Small posts are needed in a robot's trunk, all of one kind, to hold circuit boards and cover panels off the metal behind them.

- 16 in each robot, 160 a year
- An M2 screw passes through each post and clamps it, with up to 300 N
- Cover panels: the post stands in a round recess, 5 mm in diameter and 1 mm deep, and must hold the panel 5 mm off the surrounding face
- Circuit boards: the post stands on a flat sheet; solder joints under the board need at least 2 mm of air
- The gap must not shrink with time, or the screws work loose in the robot's falls

The panels settle the length: 5 mm of gap and 1 mm of recess make 6 mm. The boards then have three times the air they need, so one post serves both.

The outside is 4.5 mm, which drops into the 5 mm recess with room for the hole's tolerance. The bore is 2.2 mm, free for an M2 screw. That leaves a ring of 12 mm², and 300 N presses on it with 25 MPa. Nylon would creep under that, and the screws would lose their grip; brass doesn't. Free-cutting C360 turns quickly from bar: drill, face and part off, then tumble to take off the burrs that could otherwise scratch a board. There are no threads or shoulders, so it can go in either way up.

CAD program (build123d, mm):

```python
"""Spacer."""

from build123d import *

Z = Vector(0, 0, 1)
M2_CLEAR = 2.2
SPACER_D = 4.5
SPACER_H = 6.0


def bore(spots, outward, diameter, depth, sink=0):
    """Holes into the piece being built, from spots on a face that looks outward; sink is a 90 degree countersink's width."""
    with Locations(*[Plane(Vector(spot), z_dir=outward).location for spot in spots]):
        Cylinder(diameter / 2, depth, align=(Align.CENTER, Align.CENTER, Align.MAX), mode=Mode.SUBTRACT)
        if sink:
            Cone(diameter / 2, sink / 2, (sink - diameter) / 2, align=(Align.CENTER, Align.CENTER, Align.MAX), mode=Mode.SUBTRACT)


def boss(spots, outward, diameter, height):
    with Locations(*[Plane(Vector(spot), z_dir=outward).location for spot in spots]):
        Cylinder(diameter / 2, height, align=(Align.CENTER, Align.CENTER, Align.MIN))


with BuildPart() as part:
    boss([Vector()], Z, SPACER_D, SPACER_H)
    bore([Z * SPACER_H], Z, M2_CLEAR, SPACER_H)

result = part.part
```
